A ring press stands on the deck beside a rotating table. Its foot holds two upright columns on which the press head is set up and down. One per machine, 40 a year.

Datum: deck level, midway between the columns.
- Columns: ground, 25 mm diameter, at ±56, each with an M12 thread 25 deep in its lower end.
- The head's lowest position is 231 up; the foot must stop it there.
- A 16 mm adjusting screw hangs down on the middle axis to 222.
- The 12 mm deck has four 11 mm holes at ±18 × ±60.
- The table's rim passes 49 mm in front of the column line. A cable gland, 42 mm across, stands on that line at 104.

The punches push the head up with 1500 N, 121 mm in front of the columns.

A solid block of 60 × 160 × 231 in 6061-T6 does the whole job. It clears the table's rim by 19 and the gland by 3, and its top face is the head's lower stop.

The load makes 181 N m, or 91 N m a column. Seats 60 deep keep the edge pressure at 6 × 90,750 / (25 × 60²) = 6 N/mm². Each column is drawn onto its seat's floor by an M12 × 80 screw from below; a 19 mm counterbore 113 deep lets the screw reach. Both seats are bored in one set-up, so the columns stand parallel.

About the rear edge, the two front deck screws take about 2.4 kN each, easy for M10 threads 22 deep. A 20 mm hole in the top clears the adjusting screw. Cut from flat bar, the block needs no weld that could pull the seats out of line.

The model, in build123d:

```python
"""Press pedestal."""

import math
from build123d import *

UP = (0, 0, 1)
DOWN = (0, 0, -1)
CUT = Mode.SUBTRACT
PITCH = {3: 0.5, 4: 0.7, 5: 0.8, 6: 1, 8: 1.25, 10: 1.5, 12: 1.75, 20: 2.5}
G38 = 16.66
TAP_DRILL = {3: 2.5, 4: 3.3, 5: 4.2, 6: 5, 8: 6.8, 10: 8.5, 12: 10.2, G38: 15.25}
CLEARANCE = {3: 3.4, 4: 4.5, 5: 5.5, 6: 6.6, 8: 9, 10: 11, 12: 13.5}
CAP_HEAD = {3: (5.5, 2.5), 4: (7, 3), 5: (8.5, 4), 6: (10, 5), 8: (13, 6), 10: (16, 8), 12: (18, 10)}  # across, key
LEAD_IN = 0.6


def grid(xs, ys, z=0):
    return [(x, y, z) for x in xs for y in ys]


def pair(size):
    return (-size / 2, size / 2)


DECK_Z = 775
LANES = pair(112)
PRESS_Z = 1055
PRESS_T = 24
COLUMN_D = 25
COLUMN_SEAT = 60
COLUMN_SCREW, COLUMN_THREAD = 80, 22  # an M12 draws each column down onto the floor of its seat
PRESS_DOWN = 25
PEDESTAL, PEDESTAL_H = (60, 160), PRESS_Z - PRESS_T - PRESS_DOWN - DECK_Z
PEDESTAL_SCREWS = grid(pair(36), pair(120))


def span(size):
    return sorted(size) if isinstance(size, tuple) else pair(size)


def outline(corners, plane=Plane.XY):
    """A sketch through corners (u, v) or (u, v, radius)."""
    with BuildSketch() as sketch:
        Polygon(*[c[:2] for c in corners], align=None)
        for u, v, radius in (c for c in corners if len(c) > 2 and c[2]):
            fillet(sketch.vertices().sort_by_distance((u, v, 0))[0], radius)
    return plane * sketch.sketch


def prism(corners, depth, plane=Plane.XY, mode=Mode.ADD):
    low, high = span(depth)
    extrude(outline(corners, plane.offset(low)), high - low, dir=plane.z_dir, mode=mode)


def block(x, y, z, r=0, mode=Mode.ADD, plane=Plane.XY):
    """A box; each size is a width about zero or a (from, to) pair, r rounds the upright edges."""
    (x0, x1), (y0, y1) = span(x), span(y)
    prism([(x0, y0, r), (x1, y0, r), (x1, y1, r), (x0, y1, r)], z, plane, mode)


def facing(point, way):
    return Plane(origin=point, z_dir=way).location


def rounds(d, points, way, length, mode=Mode.ADD):
    with Locations(*[facing(p, way) for p in points]):
        Cylinder(d / 2, length, align=(Align.CENTER, Align.CENTER, Align.MIN), mode=mode)


def holes(d, points, way, depth):
    rounds(d, points, way, depth, CUT)


def tapped(m, points, way, depth):
    """Blind threads, drilled three pitches deeper."""
    holes(m, points, way, depth)
    holes(TAP_DRILL[m], points, way, depth + 3 * PITCH[m])


def lead_ins(d, points, way, size=LEAD_IN):
    with Locations(*[facing(p, way) for p in points]):
        Cone(d / 2 + size, d / 2, size, align=(Align.CENTER, Align.CENTER, Align.MIN), mode=CUT)


def seats(d, points, way, depth, lead=LEAD_IN):
    """Bores with a lead-in."""
    holes(d, points, way, depth)
    lead_ins(d, points, way, lead)


def counterbored(m, points, way, depth, sink=None):
    holes(CLEARANCE[m], points, way, depth)
    holes(math.ceil(CAP_HEAD[m][0] + 1), points, way, sink or m)


with BuildPart() as part:
    block(*PEDESTAL, (0, PEDESTAL_H))
    tapped(10, PEDESTAL_SCREWS, UP, 22)
    seats(COLUMN_D, grid([0], LANES, PEDESTAL_H), DOWN, COLUMN_SEAT)
    holes(20, [(0, 0, PEDESTAL_H)], DOWN, 20)
    counterbored(12, grid([0], LANES), UP, PEDESTAL_H, PEDESTAL_H - COLUMN_SEAT + COLUMN_THREAD - COLUMN_SCREW)

result = part.part
```
